Close the inner side of a hub motor that turns on a fixed axle, and carry one of its two bearings. Take z from this part's outer face, pointing into the motor.

Bearing: 17 × 35 × 10, outer ring pressed in, z = -3 to 7. At worst it carries 480 N. The axle grows from 16 to 17 mm just outside it.

Rotor cup: joint face at z = 4.5, 110 mm bore, six M4 threads at 58.5 mm radius. The rotor's air gap is 0.5 mm, so the two must be concentric. This part also forms the tyre's inner flange, 66 mm in radius.

Inside, a fixed circuit board with solder tips down to z = 6 covers radii from 23 to 50 mm. Outside, the body's walls stay beyond z = -2; the one round the axle begins at z = -4 and has a 46 mm opening. A second wall stands at z = -7.5.

Dry pavements; 200,000 a year.

The cover turns between two fixed neighbours, so it has to be thin and still hold a 10 mm bearing. It is die cast in A380 and then turned.

The web is 3 mm thick, which leaves 3 mm to the solder tips. Round the bearing it grows into a hub, which reaches in to z = 7 at 21 mm radius, inside the board's edge. Outward it forms a boss to z = -5. The boss tapers, so it passes the 46 mm opening with over 2 mm to spare and stops 2.5 mm before the second wall. Its floor is 2 mm thick, with a 26 mm hole for the axle.

A spigot 3 mm long and 109.96 mm across centres the cover in the cup. Spigot, joint face and bearing seat are turned in one chucking, so the bearing runs true to the rotor.

The flange is 4.5 mm thick at the screws. Their holes are countersunk, so no heads stand out toward the wall.

The model, in FreeCAD:

```python
"""Motor cover."""

import FreeCAD as App
import Part
from FreeCAD import Vector

FLANGE_OUT_R = 66
RIM_Z = (4.5, 43.5)
COVER_SCREWS = 6
COVER_SCREW_R = 58.5
COVER_BOSS = 5
BEARING_IN = (17, 35, 10)
BEARING_IN_Z = -3
FLUX_D = 110
BEARING_PRESS = 0.02


def turned(profile):
    """The solid that a profile of (r, z) or (r, z, corner radius) sweeps about Z."""
    points = [Vector(p[0], 0, p[1]) for p in profile]
    face = Part.Face(Part.makePolygon(points + points[:1]))
    solid = face.revolve(Vector(0, 0, 0), Vector(0, 0, 1), 360)
    for r, z, radius in [p for p in profile if len(p) == 3]:
        corner = [e for e in solid.Edges if isinstance(e.Curve, Part.Circle)
                  and abs(e.Curve.Radius - r) < 1e-4 and abs(e.Curve.Center.z - z) < 1e-4]
        solid = solid.makeFillet(radius, corner)
    return solid


def cover_profile():
    """Turned all over its outer face; the spigot centres it in the cup."""
    _, seat, wide = BEARING_IN
    bore, spigot, inner_end, tip = (seat - BEARING_PRESS) / 2, FLUX_D / 2 - 0.02, BEARING_IN_Z + wide, RIM_Z[0] + 3
    lead = 0.5
    return [(13, -COVER_BOSS), (19.5, -COVER_BOSS), (24, 0), (FLANGE_OUT_R - 0.8, 0), (FLANGE_OUT_R, 0.8), (FLANGE_OUT_R, RIM_Z[0]),
            (spigot, RIM_Z[0]), (spigot, tip - 0.5), (spigot - 0.5, tip), (52.3, tip), (51.8, 3, 1.5), (21.2, 3, 1.5), (20.8, inner_end), (bore + lead, inner_end), (bore, inner_end - 0.5),
            (bore, BEARING_IN_Z), (13.2, BEARING_IN_Z)]


cover = turned(cover_profile())

screw_hole = Part.makeCylinder(4.5 / 2, RIM_Z[0] + 3).fuse(Part.makeCone(9.6 / 2, 0, 9.6 / 2))
screw_hole.translate(Vector(COVER_SCREW_R, 0, 0))
for k in range(COVER_SCREWS):
    cover = cover.cut(screw_hole.rotated(Vector(0, 0, 0), Vector(0, 0, 1), k * 360 / COVER_SCREWS))

result = cover
Part.show(result)
```
